Two joints of a robot arm, shoulder and elbow, are each driven 1:1 by a toothed belt. One pulley design should serve at both ends of both belts: 800 a year.

- Shafts: 14 mm diameter with a 5 mm parallel key, on the motors and on the reducer inputs alike.
- Belts: stock HTD 5M loops, 9 mm wide; 355 mm at 127.5 mm centres and 370 mm at 135 mm centres.
- On the reducer inputs the pulley stands against a ball bearing and may touch only its inner ring, 17.9 mm across on the smaller one.
- The two pulleys of a belt are fitted facing opposite ways.
- Highest load: 1.07 N m at 6,170 rpm, reversing all day.
- It must not creep along its shaft.
- Surroundings: under closed covers, with some belt dust.

Both belts give the same count: (355 − 2×127.5)/5 = 20 teeth, and (370 − 2×135)/5 = 20. So one part does serve four places.

Since each pair faces opposite ways, a single flange per pulley holds the belt on both sides. That leaves the other end open for the belt to slide on. The flange is 34 mm across, and the toothed face is 10 mm wide for a 9 mm belt.

The key carries the reversing torque, 1.07/0.007 = 153 N. An M4 set screw a quarter turn away from it stops the pulley creeping. The screw lies in a tooth groove with its end 1.1 mm below the bottom, clear of the belt. A hub 17.8 mm across stays on the inner ring of the smaller bearing.

Loads this low allow 6061-T6, which adds little inertia at 6,170 rpm. The blank is turned and its teeth are milled before it is parted off.

CAD program (FreeCAD, mm):

```python
"""Pulley 20."""

import math
import FreeCAD as App
import Part
from FreeCAD import Vector

# HTD 5 tooth
PITCH, SUNK = 5, 1.14
GROOVE, DEPTH, FLANK, TIP = 3.2, 2.2, 6, 0.5
HUB, FLANGE = 1, 1
SET_SCREW_D = 4

# Pulley
TEETH, BORE, KEY, HUB_D, FACE = 20, 14, 5, 17.8, 10


def toward(at, angle, along, across=0):
    c, s = math.cos(math.radians(angle)), math.sin(math.radians(angle))
    return at[0] + along * c - across * s, at[1] + along * s + across * c


def tangents(ring):
    """For each circle of a ring: the points where the outline meets it, lies midway on it, and leaves it."""
    normals = []
    for (ax, ay, ar), (bx, by, br) in zip(ring, ring[1:] + ring[:1]):
        normals.append(math.atan2(by - ay, bx - ax) - math.acos((ar - br) / math.hypot(bx - ax, by - ay)))
    arcs = []
    for (x, y, r), come, go in zip(ring, normals[-1:] + normals, normals):
        turn = (go - come) % math.tau if r > 0 else -((come - go) % math.tau)
        arcs.append([(x + r * math.cos(come + turn * t), y + r * math.sin(come + turn * t)) for t in (0, 0.5, 1)])
    return arcs


def outline(ring, z):
    """The wire of a ring, level at z."""
    arcs = [[Vector(x, y, z) for x, y in arc] for arc in tangents(ring)]
    edges = []
    for arc, after in zip(arcs, arcs[1:] + arcs[:1]):
        edges += [Part.Arc(*arc).toShape(), Part.LineSegment(arc[2], after[0]).toShape()]
    return Part.Wire(edges)


def turned(profile):
    """A solid of revolution about the Z axis, from (diameter, height) points."""
    points = [Vector(d / 2, 0, z) for d, z in profile]
    face = Part.Face(Part.makePolygon(points + points[:1]))
    return face.revolve(Vector(0, 0, 0), Vector(0, 0, 1), 360)


EDGE = 0.3  # chamfer on turned edges
KEY_SUNK = 0.6  # DIN 6885: the share of a key that lies in the shaft

pulley_length = HUB + FLANGE + FACE
pulley_d = round(TEETH * PITCH / math.pi - SUNK, 2)
flange_d = round(pulley_d + 3.5)
keyway_top = BORE / 2 + (1 - KEY_SUNK) * KEY + 0.3
set_screw_z = pulley_length - FACE / 2


def pulley_blank():
    flange_top = HUB + FLANGE
    outside = [
        (HUB_D - 2 * EDGE, 0), (HUB_D, EDGE), (HUB_D, HUB),
        (flange_d - 2 * EDGE, HUB), (flange_d, HUB + EDGE),
        (flange_d, flange_top - EDGE), (flange_d - 2 * EDGE, flange_top),
        (pulley_d, flange_top), (pulley_d, pulley_length - EDGE), (pulley_d - 2 * EDGE, pulley_length),
    ]
    inside = [(BORE + 2 * EDGE, 0), (BORE, EDGE), (BORE, pulley_length - EDGE), (BORE + 2 * EDGE, pulley_length)]
    return turned(outside + inside[::-1])


def groove_ring():
    """One tooth space, along +x: round bottom, flared flanks and rounded tips."""
    rim = pulley_d / 2
    bottom, flank, reach = rim - DEPTH + GROOVE / 2, math.radians(FLANK), rim - TIP + 0.02
    angle = math.degrees(flank + math.asin((GROOVE / 2 + TIP - bottom * math.sin(flank)) / reach))
    (x, y), (u, v) = toward((0, 0), angle, reach), toward((0, 0), angle, rim + 1, 1)
    return [(u, v, 0.9), (x, y, -TIP), (bottom, 0, GROOVE / 2), (x, -y, -TIP), (u, -v, 0.9)]


def toothed_pulley():
    """One flange: the two pulleys of a belt face opposite ways."""
    part = pulley_blank()
    space = Part.Face(outline(groove_ring(), HUB + FLANGE)).extrude(Vector(0, 0, FACE))
    for k in range(TEETH):
        part = part.cut(space.rotated(Vector(0, 0, 0), Vector(0, 0, 1), 360 * k / TEETH))
    keyway = Part.makeBox(keyway_top, KEY, pulley_length, Vector(0, -KEY / 2, 0))
    set_screw = Part.makeCylinder(SET_SCREW_D / 2, pulley_d / 2 + 1, Vector(0, 0, set_screw_z), Vector(0, 1, 0))
    return part.cut(keyway).cut(set_screw).removeSplitter()


result = toothed_pulley()
Part.show(result)
```
